A strip in a contrasting grey dresses the top of each front arm of a folding drone. It carries no load.
- It lies in a pocket 0.9 mm deep. Measured along the arm from the hinge axis, the pocket's half width is 4.4 mm at 22, 3.1 at 33, 3.5 at 77 and 2.1 at 79. Its ends lie at 21.9 and 79.1 mm.
- The pocket's floor has a round hollow, 2.8 mm across and 0.6 mm deep, at 54 mm.
- When the arm folds, the stretch beyond 71 mm passes under a bracket that leaves 1.5 mm above the arm's top.
- No mark of manufacture may show from above, and no fastener.
- The same piece should serve the left and right arms: 60,000 a year.

Left and right share one piece if the strip is symmetrical about the arm's line, so it is. It is injection moulded in polycarbonate and glued in.

The base follows the pocket with 0.1 mm of play all round and is 1.0 mm thick, so its edge stands 0.1 mm above the arm and no dirty ledge forms. On it runs a flat-topped ridge. It rises to 1.1 mm at 29 to 33 mm from the hinge, falls to 0.6 mm at 76 mm, and fades out at both ends. Beyond 71 mm the strip stands less than 0.8 mm above the arm, so it passes under the bracket.

The whole visible face must be clean, and the edge is seen too. So the plastic enters from underneath, at 54 mm, and the stub it leaves drops into the hollow in the pocket's floor. The sides have 1° of draft, and the mould needs no slide.

The part in build123d (millimetres):

```python
"""Arm inlay."""

import math
from build123d import *

DRAFT, RIB_DRAFT = 1.0, 0.5
LEFT = -1
INLAY, INLAY_SINK = [(22, 4.3), (33, 3), (77, 3.4), (79, 2)], 0.9
INLAY_SPINE = [(22.3, 4.1, 3.9, 0.1), (29, 3.3, 2, 1.1), (33, 2.9, 2, 1.1), (76, 3.2, 2.5, 0.6), (78.6, 2.1, 1.9, 0.1)]  # place, half widths at foot and top, height


def sided(points, side):
    return [(x, y * side, *rest) for x, y, *rest in points]


def sense(points):
    """1 for an anticlockwise outline, -1 for a clockwise one."""
    return 1 if sum(a[0] * b[1] - a[1] * b[0] for a, b in zip(points, points[1:] + points[:1])) > 0 else -1


def prism(points, root, tip, draft=RIB_DRAFT, inset=0.0, plane=Plane.XY):
    """A polygon, drawn in by inset at its root and narrowing towards its tip."""
    turn = sense(points)

    def ring(z, by):
        corners = []
        for a, b, c in zip(points[-1:] + points[:-1], points, points[1:] + points[:1]):
            m, n = (Vector(p[1] - q[1], q[0] - p[0]).normalized() * turn for p, q in ((a, b), (b, c)))
            corners.append(plane.from_local_coords(Vector(*b, z) + (m + n) * (by / (1 + m.dot(n)))))
        return corners

    low, high = ring(root, inset), ring(tip, inset + abs(tip - root) * math.tan(math.radians(draft)))
    walls = [[low[k - 1], low[k], high[k], high[k - 1]] for k in range(len(low))]
    return Solid(Shell([Face(Wire.make_polygon(corners)) for corners in [low, high, *walls]])).fix()


def inlay_outline():
    return INLAY + sided(INLAY[::-1], LEFT)


with BuildPart() as inlay:
    top = INLAY_SINK + 0.1
    add(prism(inlay_outline(), 0, top, DRAFT))
    add(Solid.make_loft([Wire.make_polygon([(s, -foot, top), (s, foot, top), (s, ridge, top + h), (s, -ridge, top + h)]) for s, foot, ridge, h in INLAY_SPINE], ruled=True))

result = inlay.part
```
